If the control fails, a robot's lower arm must be stopped mechanically at each end of its swing. The part wanted is the striker on the arm.

It stands out of the arm's flat face, 116 mm from the shoulder axis, with 41 mm of ductile iron behind that face. The turret's face is 35 mm away. On it stands a urethane sleeve, 30 mm across, which fills the last 16 mm of that gap and is what the striker hits.

- Full drive torque, 1500 N m, must leave it straight.
- In a full-speed crash it should give way before the force passes 40 kN, to spare the castings. It is then replaced.

Each robot has two, so 600 a year.

The part has to be strong enough for the drive and weak enough for the crash, so its diameter is bounded on both sides.

It stands 32 mm out, 3 mm short of the turret, and overlaps the sleeve by 13 mm. The middle of that contact is 25.5 mm from the arm's face. Drive torque gives 1500 / 0.116 = 12.9 kN there. On a 20 mm pin that is 420 MPa, well below the yield of tempered 42CrMo4, about 750 MPa.

The same pin folds at 750 × 20³ / 6 = 1000 N m, or 39 kN. That is close to the limit, so the steel must be tempered to that yield and not above it. A 24 mm pin would hold until 68 kN and pass the shock on to the castings.

A plain cylinder 64 mm long is enough: half of it is pressed into a reamed hole 32 deep. It is turned and then ground to 20.012 mm, for an interference of about 0.04 mm in a 19.97 hole. Chamfered ends start it straight.

A bent pin must also come out again. From a blind hole it wouldn't: the fit grips with some 30 kN, and a plain pin gives a puller no hold. So the arm's designer is asked for a 10 mm hole through the 9 mm of iron behind each pin, which can then be driven out from the back with a punch. The turret would stop it after 3 mm, so the arm is first swung 45 degrees forward from upright, where both pins pass outside the turret's ring. The guard plate, which half covers the back of one of them, comes off too. The model below shows only the pin, whose flat end suits the punch as it is.

The model, in build123d:

```python
"""Stop pin of the shoulder axis, J2. It stands along z: its buried end is at z = 0, the arm's face at z = 32."""

from collections import namedtuple
from functools import cache
from build123d import *

MIDDLE = [(0, 0)]
LEAD_IN = 0.5
Pin = namedtuple("Pin", "d length depth under")  # under: by how much its hole is reamed under size
STOP_PINS = dict(J1=Pin(20, 76, 36, 0.03), J2=Pin(20, 64, 32, 0.03), J3=Pin(16, 51, 26, 0.03))
PIN_OVER = 0.012


def outline(corners):
    """A sketch through corners (u, v) or (u, v, radius)."""
    if sum(a[0] * b[1] - a[1] * b[0] for a, b in zip(corners, corners[1:] + corners[:1])) < 0:
        corners = corners[::-1]
    with BuildSketch(mode=Mode.PRIVATE) as sketch:
        Polygon(*[c[:2] for c in corners], align=None)
        for c in corners:
            if len(c) > 2 and c[2]:
                fillet(sketch.vertices().sort_by_distance((c[0], c[1], 0))[0], c[2])
    return sketch.sketch


def turned(profile, plane=Plane.XY, mode=Mode.ADD, at=MIDDLE):
    """A profile of (radius, z) revolved about the plane's normal."""
    with BuildPart(mode=Mode.PRIVATE) as solid:
        revolve(Plane.XZ * outline(profile), Axis.Z)
    with Locations(*[plane.location * Pos(u, v) for u, v in at]):
        add(solid.part, mode=mode)


def stepped(start, steps, bore=0):
    """A shaft from z = start with both ends chamfered."""
    profile, z = [(bore / 2, start), (steps[0][0] / 2 - LEAD_IN, start)], start + LEAD_IN
    for d, end in steps:
        profile += [(d / 2, z), (d / 2, end)]
        z = end
    turned(profile[:-1] + [(d / 2, z - LEAD_IN), (d / 2 - LEAD_IN, z), (bore / 2, z)])


@cache
def dowel(d, length):
    with BuildPart() as pin:
        stepped(0, [(d, length)])
    return pin.part


size = STOP_PINS["J2"]

result = dowel(size.d + PIN_OVER, size.length)
```
